In a flooded underwater drive this fixed body holds the motor, passing on 36 N of thrust and up to 0.6 N m to an aluminium strut and two aluminium vanes. Measured forward from the motor's locating face, the 13.9 mm hollow strut enters radially at 15 mm, and the 4 mm vanes, 120 degrees to either side of it, bring tabs 4 mm square and 2 mm long at 11 mm; the motor base is 42 mm across with a 37.92 mm spigot 2.2 mm long, its leads emerge 12 mm off the axis towards the strut, its M3 screws lie 14 mm off the axis, square to the strut, and come through from a 42 mm nose cone whose back is at 24 mm. The shaft ends at 11 mm and carries a collar 14 mm across, whose set screw, at 5.8 mm, must be reached 170 degrees round from the strut; the water is fresh or brackish, and 200 are needed a year.

Strut and vanes are aluminium, so a nacelle in 6061 can be welded to them and anodised with them. It is round about the motor's axis, so it is turned from bar at 42 mm, flush with motor base and nose.

A 38 mm recess, 2 mm deep, takes the spigot with 0.08 mm of play and centres the motor. The spigot is 2.2 mm long, so it seats on the recess's floor and the outer rims stay apart.

Inside, a 15.5 mm cup 21 mm deep clears the 14 mm collar by 0.75 mm all round and leaves a 3 mm front wall. An 8 mm passage beside it meets the strut's hole, so the leads turn upward inside the body. A 20 mm cup and a 9 mm passage on the leads' own line, 12 mm off the axis, would run 2.5 mm into each other, and a slack lead could chafe through on the turning collar. The three 3 mm leads are 6.5 mm across together, so they come no nearer the axis than 8.77 mm. The passage is therefore centred at 12.75 mm and begins at 8.75 mm; the cup ends at 7.75 mm, which leaves a 1 mm wall between leads and collar.

The strut sits in a 14 mm seat 2.5 mm deep. Each square tab measures 5.7 mm across its corners and drops into a plain 5.8 mm drilled socket, which locates the vane for welding. A 4 mm radial hole lets a key reach the collar's screw.

The part in OpenSCAD (millimetres):

```openscad
/* Nacelle. Its pilot centres the motor, and the mandrel that holds the duct, the ring at the vanes' far ends, true while the frame is welded.

Z is the motor's axis: the motor's locating face lies at Z = -36, forward is -Z, and the strut enters from +Y. */

$fn = 96;
eps = 0.1;

HUB_D = 42;
VANE_ANGLES = [210, 330];
STRUT_D = 14;
STRUT_ROOT = 18.5;
CUP_D = 15.5;  // clears the 14 mm collar by 0.75 all round
CUP_DEPTH = 21;
NACELLE_FRONT = -60;
BASE_FRONT = -36;
BUSH_FLANGE = 1.5;
PILOT_D = 38;
PILOT_H = 2;
VANE_TABS = [-47, -26];  // Z of a vane's tab in this body, and of the one at its far end
VANE_SOCKET = [5.8, 2.5];  // the socket's diameter and depth
BASE_SCREW_Y = 14;
LEAD_X = -51;
LEAD_Z = 12;
LEAD_D = 8;
PASSAGE_Z = LEAD_Z + 0.75;  // the leads' passage lies a little outward of them, so that a 1 mm wall parts it from the cup and the turning collar
COLLAR_X = BASE_FRONT - BUSH_FLANGE - 4.3;
KEY_ANGLE = 260;  // a key reaches the collar's set screw 170 degrees round from the strut
KEY_D = 4;
STRUT_SEAT = [[STRUT_D, STRUT_ROOT], [11.5, LEAD_Z]];  // diameter and floor: the seat, then room for the leads to bend
SIDES = [-1, 1];  // port, starboard

// Looks outward from the Z axis.
module radial(angle, radius, z)
    rotate([0, 0, angle]) translate([radius, 0, z]) rotate([0, 90, 0]) children();

// A hole that goes down from its place's own Z.
module bore(d, depth)
    translate([0, 0, -depth]) cylinder(d = d, h = depth + eps);

// The section of a round piece about Z, from [diameter, z].
module half_section(points)
    polygon([for (p = points) [p[0] / 2, p[1]]]);

PILOT = [[PILOT_D + 1, PILOT_H], [PILOT_D, PILOT_H - 0.5], [PILOT_D, 0], [CUP_D, 0]];

module nacelle()
    difference() {
        rotate_extrude()
            half_section([
                [0, NACELLE_FRONT],
                [HUB_D, NACELLE_FRONT],
                [HUB_D, BASE_FRONT + PILOT_H],
                for (p = PILOT) [p[0], BASE_FRONT + p[1]],
                [CUP_D, BASE_FRONT - CUP_DEPTH],
                [0, BASE_FRONT - CUP_DEPTH]
            ]);

        for (angle = VANE_ANGLES)
            radial(angle, HUB_D / 2, VANE_TABS[0]) bore(VANE_SOCKET[0], VANE_SOCKET[1]);

        radial(KEY_ANGLE, HUB_D / 2, COLLAR_X) bore(KEY_D, HUB_D / 2);

        for (side = SIDES)
            translate([side * BASE_SCREW_Y, 0, BASE_FRONT])
                bore(3.4, BASE_FRONT - NACELLE_FRONT + eps);

        translate([0, PASSAGE_Z, BASE_FRONT]) bore(LEAD_D, CUP_DEPTH);

        for (seat = STRUT_SEAT)
            radial(90, HUB_D / 2, LEAD_X) bore(seat[0], HUB_D / 2 - seat[1]);
    }

nacelle();
```
